A motor's rear bearing, 17 across outside, must not move along the shaft, because an encoder disc beside it runs at a small gap. The bearing sits in a steel bracket against a floor, and its outer ring stands 0.2 proud of the bracket's face; the retainer holds it there against a pull of 59 N. Three M2 × 5 screws go into the bracket at radius 10.5, at 30, 150 and 270 degrees. The face lies at the bottom of a recess 28 across and 6.3 deep, with brake parts beyond it. The inner ring, 9 across, turns with the shaft, and neither it nor the shield may be touched. Dry, with some brake dust; 20,000 a year.

A flat ring does this, blanked with all its holes from strip that is already galvanised, so it needs no plating afterwards. Tumbling takes off the burrs, which could otherwise tilt the bearing.

Its hole is 14.4, so it bears on the outer ring in a band about 1 wide, inside the ring's 0.3 chamfer, and keeps 2.7 a side from the inner ring. Because the bearing is 0.2 proud, the retainer never rests on the bracket and the screws' whole force goes into the ring.

The pull itself is small, 59 / 3 = 20 N a screw. Tightening loads the plate more, since the screws pull 2 mm outside the bearing's edge. At 1.9 thick the plate stays stiff across that gap, and the screws still have 5 - 1.9 - 0.2 = 2.9 of thread. The outside is 27, which leaves 0.5 a side in the recess and 1.8 of metal beyond the 2.4 screw holes.

CAD program (build123d, mm):

```python
"""Bearing retainer."""

from build123d import *

M2_CLEAR = 2.4
BRACKET_HOLE = 14.4
SMALL_CIRCLE_R = 10.5
SMALL_SCREWS = 3
RETAINER_ANGLE = 30
RETAINER_OD = 27
RETAINER_T = 1.9

with BuildPart() as retainer:
    with BuildSketch():
        Circle(RETAINER_OD / 2)
        Circle(BRACKET_HOLE / 2, mode=Mode.SUBTRACT)
        with PolarLocations(SMALL_CIRCLE_R, SMALL_SCREWS, RETAINER_ANGLE):
            Circle(M2_CLEAR / 2, mode=Mode.SUBTRACT)
    extrude(amount=RETAINER_T)

result = retainer.part
```
